- Job: keep spray and dust out of a drone's electronics bay where the tank's sump passes through a plate.
- The plate's opening is 156 × 204 mm with 28 mm corner radii.
- The sump is 146 × 194 mm with 24 mm corners, on the same centre. That leaves a 5 mm gap all round.
- The sump is lowered through from above after the seal is in place, and is lifted out for repairs.
- Above one of the plates, the tank's floor is 8 mm up. On the other, a cable gland's nut comes within 6.6 mm of the opening's front edge.
- No structural load. Agricultural chemicals, sun and daily hosing.
- Two per aircraft, 400 a year.

The gap is 5 mm and the tank's position will vary a little, so I want a soft lip that touches the sump all round. Closed-cell EPDM foam takes up no water and stands weather.

The seal is a flat ring, 3 mm thick, which fits under the 8 mm high tank floor. Its inside is 144 × 192 mm with 23 mm corners, 1 mm smaller than the sump on every side, so the foam is pressed against it. Its outside is 168 × 216 mm, which gives a 6 mm band to bond to the plate and just clears the gland's nut.

It is laser-cut from sheet. A cutting die would add a tool for a shape that the laser cuts directly.

CAD program (build123d, mm):

```python
"""Well seal."""

from build123d import *

WELL_W, WELL_Y, WELL_R = 156, (-135, 69), 28  # the sump's way through both plates
WELL_SEAL = (6, 1, 3)  # a foam lip on each plate closes the well: its lap on the plate, its squeeze on the sump, its thickness
SUMP_W = 146
SUMP_Y = (-130, 64)
SUMP_R = 24
WELL_SEAL_EDGES = [(w + 2 * more, y[1] - y[0] + 2 * more, r + more) for w, y, r, more in ((WELL_W, WELL_Y, WELL_R, WELL_SEAL[0]), (SUMP_W, SUMP_Y, SUMP_R, -WELL_SEAL[1]))]

with BuildPart() as seal:
    with BuildSketch():
        RectangleRounded(*WELL_SEAL_EDGES[0])
        RectangleRounded(*WELL_SEAL_EDGES[1], mode=Mode.SUBTRACT)
    extrude(amount=WELL_SEAL[2])

result = seal.part
```
